A clear cover closes an opening in the side of a machine's welded steel frame. Eight like supports hold it, one at each screw.

- The frame's outer face is the datum. Six screws stand 18 mm beyond the edge of an upright 30 mm wide. One stands 18 mm below a 50 mm high rail, and one 31 mm above another such rail, whose corner radius is 5 mm.
- The cover takes M5 screws. Pockets in its back, 1.5 mm deep and at least 16.8 mm wide, drop over the supports and reach 10 mm past each screw.
- The cover is 5 mm thick and must stay inside a wall 10.5 mm outside the frame.
- Somebody leaning on the cover puts up to 160 N, inwards, on one screw.
- Indoor use; 480 a year.

One shape has to serve all eight places, so the longest reach decides it: 31 mm from screw to rail. A flat tongue, laser-cut from 5 mm S235, can be welded straight onto the frame's outer face and needs no bend.

It runs 48 mm from the screw. That laps the full 30 mm of an upright, and still 17 mm of the lower rail. The width of 16 mm leaves 0.4 mm a side in the narrowest pocket, and the round end, 8 mm in radius, stays 2 mm short of the pocket's end.

At the lower rail the free length is 31 mm plus the tube's 5 mm corner. The stress is 160 x 36 / (16 x 5² / 6) = 86 MPa, against a yield of 235.

The M5 thread goes right through and has 5 mm of steel, one diameter. With the cover's back sunk 1.5 mm over the tongue, the stack is 8.5 mm and leaves 2 mm to the wall.

The part in CadQuery (millimetres):

```python
"""Bay lug. Its screw lies at the origin; its tail laps on the outside of a bay jamb or side rail."""

import cadquery as cq

BAY_SCREW = (5, 10, 11.8, 0.8)  # ISO 7380-2: thread, length, flange and its height
BAY_LUG_W, BAY_LUG_L, BAY_LUG_T = 16, 48, 5  # its length counts from the screw

lug = (
    cq.Workplane("XY")
    .moveTo(0, -BAY_LUG_W / 2)
    .lineTo(BAY_LUG_L, -BAY_LUG_W / 2)
    .lineTo(BAY_LUG_L, BAY_LUG_W / 2)
    .lineTo(0, BAY_LUG_W / 2)
    .threePointArc((-BAY_LUG_W / 2, 0), (0, -BAY_LUG_W / 2))
    .close()
    .extrude(BAY_LUG_T)
    .faces(">Z")
    .workplane(origin=(0, 0, 0))
    .hole(BAY_SCREW[0])
)

result = lug
```
